Last housing of a robot arm that dips frying baskets: it carries the tool's roll drive and hangs on the wrist's pitch drive. Keep it slim and light, because every gram here loads all joints behind it.

Measure from the roll axis and the front face of the drive's flange. The flange is 84 x 4 mm, the body behind it 71 mm, with sixteen M3 screws and one 3 mm pin on a 78 mm circle, the pin opposite the spigot. A 90 mm ring clamps the flange, and its edge reaches round it to 1.5 mm behind the datum. The pitch drive's spigot is 102 mm by 16 mm long. Its axis crosses the roll axis 68 mm behind the datum, and the socket's rim belongs 116 mm out. Twelve radial M5 threads lie 8 mm inside the rim, with a 4 mm pin 5 mm inside it, on the cap's side. A strip 15 mm wide and 1.5 mm thick must lie flush over the screws. A 5.4 mm harness comes through the spigot and lies in the neck in two slack turns, about 70 mm across.

An 86 mm cap, with three M3 screws on 73 mm, closes the rear at 128 mm, tilted 8° away from the spigot. Round each screw, a 5.6 mm pilot on the cap goes 1.5 mm into the rim.

The spigot brings 204 N m in torsion, or about 230 N m in bending. Fat, steam, IP54. 300 a year.

The difficulty is a 116 mm socket on a barrel only about 92 mm wide. The neck therefore starts as an oval, about 75 mm across where it leaves the barrel, and swells to round at the socket. That blends the two without a bulky block between them.

Such a shape with a closed room inside is a job for a sand core. I cast it in A356 with 4 mm walls, mill the three openings, and paint it. Where the neck leaves the barrel, 204 N m of torsion gives 204,000 / (2 x 5,900 x 4) = 4 MPa, and 230 N m in bending about 11 MPa. Strength would allow less, but I don't want a thinner wall in sand.

At the front the metal thickens inward to the 71 mm bore, for 9 mm of M3 thread. The socket's rim is cut down 1.5 mm over 15 mm, so the strip lies flush. Threaded bosses inside the rear rim take the cap's screws.

The part in CadQuery (millimetres):

```python
"""Hand housing."""

import math
import cadquery as cq

PLAY = 0.04
LEAD = 0.5
STOCK = 2.5  # what a casting carries on a machined bore
OVER = 4  # and beyond a machined end
PITCH = {3: 0.5}
CLEAR = {5: 5.5}
DRILL_POINT = 118
SKIN, SPIGOT, LAP, PIN, BAND = 116, 102, 16, 4, 1.5  # coupling at the neck
COUPLING_COUNT, COUPLING_D = 12, 5
SOCKET_FLOOR = 4
JOINT_SKIN = 90
CASE = 71  # gear case, which pilots in the housing
FLANGE = (84, 4)  # its flange: diameter, thickness
RING_COUNT, RING_D, RING_CIRCLE = 16, 3, 78  # seam ring's screws
CASE_PIN = 3
CASE_PIN_SUNK = 5
SKIRT_GAP = 1.7
CAP_D = 86
CAP_COUNT, CAP_SCREW_D = 3, 3
CAP_INSET = 6.5
CAP_BOSS = (9, 16)
CAP_PILOT = (5.6, 1.5)
NECK_AT, NECK_LENGTH, WALL, BLEND = 68, 116, 4, 6
BARREL = ((-OVER, 90, 0, 0), (25, 91, 0, 0), (55, 92, 0, 0), (85, 92, 0, 0), (108, 90, 0, 4), (128, 86, 0, 8))  # depth, diameter, shift, slant
NECK = ((98, 115, 115, 0), (70, 109, 98, 0), (40, 102, 76, 1), (8, 98, 60, 2))  # x, along, across, shift


def revolved(*corners):
    """A solid of revolution about z, from (diameter, z)."""
    points = [(d / 2, z) for d, z in corners]
    return cq.Workplane("XZ").polyline(points).close().revolve(360, (0, 0, 0), (0, 1, 0))


def placed(shape, plane):
    return cq.Workplane(obj=shape.val().moved(plane.location))


def around(shape, plane, count, circle, start=0):
    """Copies of a shape on a bolt circle."""
    places = cq.Workplane(plane).polarArray(circle / 2, start, 360, count)
    return places.eachpoint(lambda loc: shape.val().moved(loc), True)


def drill_tip(d):
    return d / 2 / math.tan(math.radians(DRILL_POINT / 2))


def tapped(d, thread):
    """What a blind tapped hole takes away, with its mouth at the origin."""
    core = d - PITCH[d]
    depth = thread + 3 * PITCH[d]
    return revolved((0, 1), (d, 1), (d, -thread), (core, -thread), (core, -depth), (0, -depth - drill_tip(core)))


def reamed(d, sunk):
    """A blind hole for a dowel that goes in so deep."""
    depth = sunk + 1
    return revolved((0, 1), (d, 1), (d, -depth), (0, -depth - drill_tip(d)))


def row_plane(depth, shift, slant, past=0):
    s, c = math.sin(math.radians(slant)), math.cos(math.radians(slant))
    return cq.Plane((shift - s * past, 0, -depth - c * past), (-c, 0, s), (-s, 0, -c))


def ring(radius):
    return cq.Wire.makeCircle(radius, cq.Vector(0, 0, 0), cq.Vector(0, 0, 1))


def barrel(wall=0):
    """The barrel with its machining stock; with wall, the room in it, which runs past both ends."""
    (before, wider, *_), (depth, d, shift, slant) = BARREL[-2:]
    past = OVER + bool(wall)
    wires = []
    for k, (at, size, *lean) in enumerate(BARREL[:-1]):
        row = row_plane(at if k else -past, *lean)
        wires.append(ring(size / 2 - wall).moved(row.location))
    end = row_plane(depth, shift, slant, past)
    end_d = d - 1.15 * past * (wider - d) / (depth - before)
    wires.append(ring(end_d / 2 - wall).moved(end.location))
    return cq.Workplane(obj=cq.Solid.makeLoft(wires))


def neck(wall=0):
    end = (NECK_LENGTH + OVER + bool(wall), SKIN, SKIN, 0)
    wires = []
    for x, along, across, shift in (end, *NECK):
        stretch = cq.Matrix([[along / 2 - wall, 0, 0, 0], [0, across / 2 - wall, 0, 0], [0, 0, 1, 0]])
        plane = cq.Plane((x, 0, shift - NECK_AT), (0, 0, 1), (1, 0, 0))
        wires.append(ring(1).transformGeometry(stretch).moved(plane.location))
    return cq.Workplane(obj=cq.Solid.makeLoft(wires))


front_place = cq.Plane((0, 0, -FLANGE[1]), (1, 0, 0), (0, 0, 1))
cap_place = row_plane(*[BARREL[-1][k] for k in (0, 2, 3)])
# The coupling's own frame has the socket's rim at z = 0 and its floor at z = LAP.
socket_place = cq.Plane((NECK_LENGTH, 0, -NECK_AT), (0, 0, -1), (-1, 0, 0))
cap_circle = CAP_D - 2 * CAP_INSET
ring_thread = 2 * RING_D + 3
ledge_depth = FLANGE[1] + ring_thread + RING_D + 1

housing_skin = (
    barrel()
    .union(neck())
    .edges(cq.selectors.BoxSelector((1, -60, -130), (60, 60, 0), boundingbox=True))
    .fillet(BLEND)
)

# The thick end of the neck's cast wall, which the socket is bored from.
bore = SPIGOT - 2 * SOCKET_FLOOR
socket_ledge = revolved(
    (bore, -10), (bore, LAP + 3), (SKIN + 6, LAP + 3 + 2 * WALL), (SKIN + 40, LAP + 3 + 2 * WALL), (SKIN + 40, -10)
)
branch = neck(WALL).cut(placed(socket_ledge, socket_place))

# The ledge for the cartridge.
bore = CASE - 2 * STOCK
ledge = revolved(
    (bore, 10),
    (bore, -ledge_depth),
    (JOINT_SKIN + 2, -ledge_depth - 0.6 * (JOINT_SKIN - bore) / 2),
    (JOINT_SKIN + 14, -ledge_depth + 8),
    (JOINT_SKIN + 14, 10),
)

d, length = CAP_BOSS
boss = (
    cq.Workplane("XY", origin=(0, 0, -length))
    .center(d, 0)
    .slot2D(3 * d, d)
    .extrude(length + 10)
    .edges("<Z")
    .fillet(3)
)

# The cored room, less the ledge for the cartridge, the thick end of the neck and the cap's bosses.
housing_room = barrel(WALL).union(branch).cut(ledge).cut(around(boss, cap_place, CAP_COUNT, cap_circle))

# The seat for the gear case and its flange.
wide = JOINT_SKIN + 10
recess = FLANGE[0] + 1
case_cut = revolved(
    (0, 10),
    (wide, 10),
    (wide, -SKIRT_GAP),
    (recess, -SKIRT_GAP),
    (recess, -FLANGE[1]),
    (CASE + 2 * LEAD, -FLANGE[1]),
    (CASE, -FLANGE[1] - LEAD),
    (CASE, -ledge_depth - 3),
    (0, -ledge_depth - 3),
)

# What is machined from the socket: its end, bore, band seat and the notch for the clocking pin.
wide = SKIN + 12
seat = SKIN - 2 * BAND
notch_depth = 1.5 * PIN + 1.5
socket_cut = revolved(
    (0, -10),
    (0, LAP),
    (SPIGOT, LAP),
    (SPIGOT, LEAD),
    (SPIGOT + 2 * LEAD, 0),
    (seat - 2 * LEAD, 0),
    (seat, LEAD),
    (seat, LAP - 1),
    (wide, LAP - 1),
    (wide, -10),
).union(cq.Workplane("XY", origin=(SKIN / 2 - 4, 0, 0)).box(16, PIN + PLAY, 2 * notch_depth))

cap_cut = cq.Workplane(cap_place).circle((CAP_D + 10) / 2).extrude(10)

# The coupling's countersunk holes, from the screw heads' faces.
coupling_heads = SKIN / 2 - BAND - 0.5
clear, sink = CLEAR[COUPLING_D], 2.24 * COUPLING_D
depth = (SKIN - SPIGOT) / 2 - BAND + 1
socket_hole = (
    revolved((0, 2), (sink + 4, 2), (clear, (clear - sink) / 2), (clear, -depth), (0, -depth))
    .rotate((0, 0, 0), (0, 1, 0), 90)
    .translate((0, 0, LAP / 2))
)

pilot = CAP_PILOT[0] + 0.2
cap_hole = tapped(CAP_SCREW_D, 10).union(revolved((0, 1), (pilot, 1), (pilot, -CAP_PILOT[1]), (0, -CAP_PILOT[1])))

result = (
    housing_skin.cut(housing_room)
    .cut(case_cut)
    .cut(placed(socket_cut, socket_place))
    .cut(cap_cut)
    .cut(around(tapped(RING_D, ring_thread), front_place, RING_COUNT, RING_CIRCLE, 180 / RING_COUNT))
    .cut(reamed(CASE_PIN, CASE_PIN_SUNK).translate((-RING_CIRCLE / 2, 0, -FLANGE[1])))
    .cut(around(socket_hole, socket_place, COUPLING_COUNT, 2 * coupling_heads, 180 / COUPLING_COUNT))
    .cut(around(cap_hole, cap_place, CAP_COUNT, cap_circle))
)
```
